Background: a glass trolley can be parted in two, and its front half then rests on a folding leg. This plate carries one side of the leg's pivot and locks the leg up or down. Datum: the pivot axis; x to the rear, z up.

- Pivot bolt: M10.
- The leg's locking hole is 42 mm from the pivot. The leg hangs straight down in use and folds 51° forward.
- An 8 mm detent pin, 20 mm long under its knob, passes through the plate and 5 mm of air into the leg's 2.5 mm wall.
- The plate hangs from the flat side of a 60 mm square tube, whose underside is at z = 57 mm.
- A kick of 200 N at the foot, 296 mm below the pivot, must not free the leg.
- 150 a year, outdoors.

A kick of 200 N at 296 mm loads the pin, 42 mm from the pivot, with about 1.4 kN. In a 5 mm plate the 8 mm pin then bears with 35 MPa on average. But the middle of the leg's wall lies 8.75 mm from the middle of the plate, and the moment of 12 N m tips the pin against both edges of the hole, with about 250 MPa once they have yielded a little. A pin may press on S235 with 1.5 times the yield point, 350 MPa, so S235 is enough, though such a kick can mark the hole. The pin still reaches 7.5 mm past the leg's wall.

The plate is flat and laser-cut, which places pivot and lock holes in one cut. The two 8.4 mm lock holes lie at (0, −42) and (−32.6, −26.4) mm, the two leg positions. The edge runs round each at a radius of 13 mm, leaving 8.8 mm of steel.

The top edge is at z = 78 mm, so 21 mm lies on the tube's side for welding. A third 8.4 mm hole sits in a lobe at (−57, 24) mm. The plate is powder coated with the frame.

The part in CadQuery (millimetres):

```python
"""Prop lock plate, lying flat: y here is the brief's z, and the pivot axis is at x = 519, y = 298."""

from math import asin, atan2, cos, hypot, radians, remainder, sin, tau
import cadquery as cq

pivot_hole = 10.5
prop_pivot = (519, 298)
prop_fold = 51
prop_lock = 42
prop_cheek_t = 5
prop_cheek_lobes = [(*prop_pivot, 30), (546, 373, 3), (492, 373, 3)]


def polar(r, angle, about=(0, 0)):
    return about[0] + r * cos(radians(angle)), about[1] + r * sin(radians(angle))


prop_locks = [polar(prop_lock, 270 - angle, prop_pivot) for angle in (0, prop_fold)]


def lobed(lobes):
    """A closed outline whose edge runs anticlockwise round circles."""
    ways = [atan2(b[1] - a[1], b[0] - a[0]) + asin((a[2] - b[2]) / hypot(b[0] - a[0], b[1] - a[1])) for a, b in zip(lobes, [*lobes[1:], lobes[0]])]
    rim = lambda lobe, way: (lobe[0] + lobe[2] * sin(way), lobe[1] - lobe[2] * cos(way))
    outline = cq.Workplane("XY").moveTo(*rim(lobes[0], ways[-1]))
    for k, lobe in enumerate(lobes):
        start, end = ways[k - 1], ways[k]
        middle = start + remainder(end - start, tau) / 2
        if k > 0:
            outline = outline.lineTo(*rim(lobe, start))
        outline = outline.threePointArc(rim(lobe, middle), rim(lobe, end))
    return outline.close()


lobes = [(*prop_locks[1], 13), (*prop_locks[0], 13), (535, 275, 14), *prop_cheek_lobes[1:], (480, 346, -9), (462, 322, 13)]

result = (
    lobed(lobes)
    .extrude(prop_cheek_t)
    .faces(">Z")
    .workplane(origin=(0, 0, 0))
    .pushPoints([prop_pivot])
    .hole(pivot_hole)
    .faces(">Z")
    .workplane(origin=(0, 0, 0))
    .pushPoints([(462, 322), *prop_locks])
    .hole(8.4)
)
```
